A raised trough curves round a palletizing robot and guides its hose chain; design the lower half of the leg that carries it, 900 a year. Measured from the robot's axis and the concrete floor, the leg's upper half is an upright radial plate, 8 mm thick and 50 mm wide, centred at radius 810 mm. It begins 185 mm above the floor and has two M8 screw holes at 205 and 235 mm. Trough and chain put about 150 N on each leg at radius 680 mm, and somebody may step on it with another 1,000 N; the air is full of wood dust.

The load hangs 130 mm inboard of the post, so the post has to resist tipping inward as well as carry weight. I laser-cut it from 8 mm S235 and bend the foot on the brake, which leaves no weld.

The web is 50 mm wide at the top, like its neighbour. At the screw holes 1,150 N x 130 mm gives about 45 MPa. Toward the floor its outer edge flares until the foot is 150 mm long, reaching out to radius 935.

One 22 mm hole takes an M20 anchor at radius 860. The foot's inner edge is at 785, so the anchor has a 75 mm lever against 105 mm for the load and pulls about 1.6 kN. The hole sits 57 mm to the side of the web, where a spanner gets at the nut.

The bend has an inside radius of 12 mm, 1.5 times the thickness.

The model, in build123d:

```python
"""Trough post."""

from typing import NamedTuple
from build123d import *

CLEAR = {3: 3.4, 4: 4.5, 5: 5.5, 6: 6.6, 8: 9, 10: 11, 12: 13.5, 16: 17.5, 20: 22, 24: 26}
POST_T = 8
POST_W = 50
POST_R = 810
POST_FOOT = 100
POST_SPLICE, POST_SCREWS_Z = (185, 255), (205, 235)
UP = (0, 0, 1)


def outline(points, radius=0):
    """A polygon with rounded corners."""
    area = sum(a[0] * b[1] - b[0] * a[1] for a, b in zip(points, [*points[1:], points[0]]))
    with BuildSketch() as sketch:
        Polygon(*(points if area > 0 else points[::-1]), align=None)
        if radius:
            fillet(sketch.vertices(), radius)
    return sketch.sketch.face()


class Panel(NamedTuple):
    """A flat of a sheet piece. Points run anticlockwise as (x, y) or (x, y, radius); holes are (x, y, d); folds are (edge, angle, panel).
    A folded panel's first edge lies on the bend."""
    points: list
    holes: tuple = ()
    folds: tuple = ()
    windows: tuple = ()

    def face(self):
        with BuildSketch() as sketch:
            Polygon(*(p[:2] for p in self.points), align=None)
            for x, y, radius in (p for p in self.points if len(p) == 3):
                fillet(sketch.vertices().sort_by_distance((x, y, 0))[0], radius)
            for x, y, d in self.holes:
                with Locations((x, y)):
                    Circle(d / 2, mode=Mode.SUBTRACT)
            for window in self.windows:
                add(outline(window, 4), mode=Mode.SUBTRACT)
        return sketch.sketch.face()

    def hinge(self, edge):
        """Where the next panel would lie before bending, and the edge's length."""
        a, b = (Vector(self.points[k % len(self.points)][:2]) for k in (edge, edge + 1))
        return Plane(b, x_dir=a - b, z_dir=UP).location, (a - b).length


class Sheet(NamedTuple):
    """A sheet piece; it is bent to an inside radius of `radius` thicknesses."""
    t: float
    panel: Panel
    plane: Plane = Plane.XY
    radius: float = 1


def lip(width, height, holes=(), folds=(), radius=0):
    tips = [(width, height, radius), (0, height, radius)] if radius else [(width, height), (0, height)]
    return Panel([(0, 0), (width, 0), *tips], holes, folds)


def fold_up(sheet, panel=None, place=None):
    """Adds a sheet's panels and bends to the part being built."""
    panel, place, r = panel or sheet.panel, place or sheet.plane.location, sheet.radius * sheet.t
    extrude(place * panel.face(), sheet.t, Plane(place).z_dir)
    for edge, angle, flange in panel.folds:
        hinge, length = panel.hinge(edge)
        centre = sheet.t + r if angle > 0 else -r
        rim = place * hinge * Face(Wire.make_polygon([(0, 0, 0), (length, 0, 0), (length, 0, sheet.t), (0, 0, sheet.t)]))
        pivot = place * hinge * Pos(0, 0, centre)
        revolve(rim, Axis(pivot.position, Plane(pivot).x_dir * angle), abs(angle))
        fold_up(sheet, flange, pivot * Rot(angle, 0, 0) * Pos(0, 0, -centre))


POST_IN, POST_OUT, POST_SOLE = POST_R - POST_W / 2, POST_R + POST_W / 2, 2.5 * POST_T
POST_HOLES = [(POST_R, z) for z in POST_SCREWS_Z]
POST = Sheet(POST_T, Panel([(POST_IN, POST_SOLE), (POST_OUT + POST_FOOT, POST_SOLE), (POST_OUT + POST_FOOT, 45), (POST_OUT, 150, 150), (POST_OUT, POST_SPLICE[1], 6), (POST_IN, POST_SPLICE[1], 6)],
                           [(*p, CLEAR[8]) for p in POST_HOLES], [(0, -90, lip(POST_W + POST_FOOT, 80, [((POST_W + POST_FOOT) / 2, 45, CLEAR[20])], radius=10))]), Plane.XZ, 1.5)

with BuildPart() as post:
    fold_up(POST)

result = post.part
```
